A 50 mm copper arm on a 24 kV breaker ends in a ring of contact fingers, and needs an insulating cover that keeps bare metal at least 180 mm through air from the earthed shutters. Measured along the arm from the terminal face it is screwed to, the first 50 mm stand in a 74 mm bore with a silicone seal of 64.5 mm bore and 5.5 mm wall; the fingers run from 179 to 247 mm and are 90 mm across their springs. In service the open shutter's edge is at 33 mm, 96 mm from the axis, and the fingers stand inside a fixed resin skirt of 110 mm bore; the cover carries no mechanical load, and 3,600 are needed a year.

The distance to the shutter shapes the far end. With the fingers bare, their heels would be √(146² + 57²) = 157 mm from the shutter's edge, which is too close. A shroud round them, with its rim at 227 mm, makes it √(194² + 45²) = 199 mm.

The shroud is 93 mm inside at the rim, which clears the springs, and 103 mm outside, which leaves 3.5 mm in the fixed skirt. Its floor lies at 175 mm, 4 mm short of the fingers.

The foot is 66 mm across. The seal is stretched onto it and squeezed from 5.5 mm into a 4 mm gap, so no air reaches the terminal. Five ribs beyond the seal add about 5 × 11 = 55 mm to the surface path from the fingers back to the pole.

Epoxy insulates and keeps its shape. It is cast on a mandrel by pressure gelation, with a 50.2 mm bore that leaves 0.1 mm all round for the adhesive on the arm.

CAD program (CadQuery, mm):

```python
"""Arm sleeve. Its foot stands in the spout seal. Its shroud encloses the tulip: in service the nearest bare metal is 200 through air from the shutters."""

import cadquery as cq

ARM_D = 50
ARM_L = 205
SLEEVE_D = 66
SPOUT_L = 50
SHROUD = (46.5, 51.5, ARM_L + 22)


def outline(*corners):
    """A face through corners (u, v), or (u, v, radius) where they are rounded."""
    points = [corner[:2] for corner in corners]
    face = cq.Sketch().polygon(points + points[:1])
    for u, v, radius in (corner for corner in corners if len(corner) == 3):
        face = face.reset().vertices(cq.selectors.NearestToPointSelector((u, v, 0))).fillet(radius)
    return face.reset()


def turned(*profile):
    """Revolves a profile of (radius, z) about z."""
    return cq.Workplane("XZ").placeSketch(outline(*profile)).revolve(360, (0, 0, 0), (0, 1, 0))


def sheds(core, rim, places, root=12, edge=6):
    """Profile points of ribs that lengthen the creepage path, in rising order."""
    return [p for z in places for p in ((core, z - root / 2), (rim, z - edge / 2), (rim, z + edge / 2), (core, z + root / 2))]


bore, core, floor, (inside, outside, rim) = ARM_D / 2 + 0.1, SLEEVE_D / 2, ARM_L - 30, SHROUD
sleeve = turned((bore, 0), (core, 0, 1), *sheds(core, 41, range(SPOUT_L + 13, floor - 20, 22)), (core, floor - 12, 3),
                (outside, floor - 7, 5), (outside, rim, 2), (inside, rim, 2), (inside - 0.5, floor, 2), (bore, floor))

result = sleeve
```
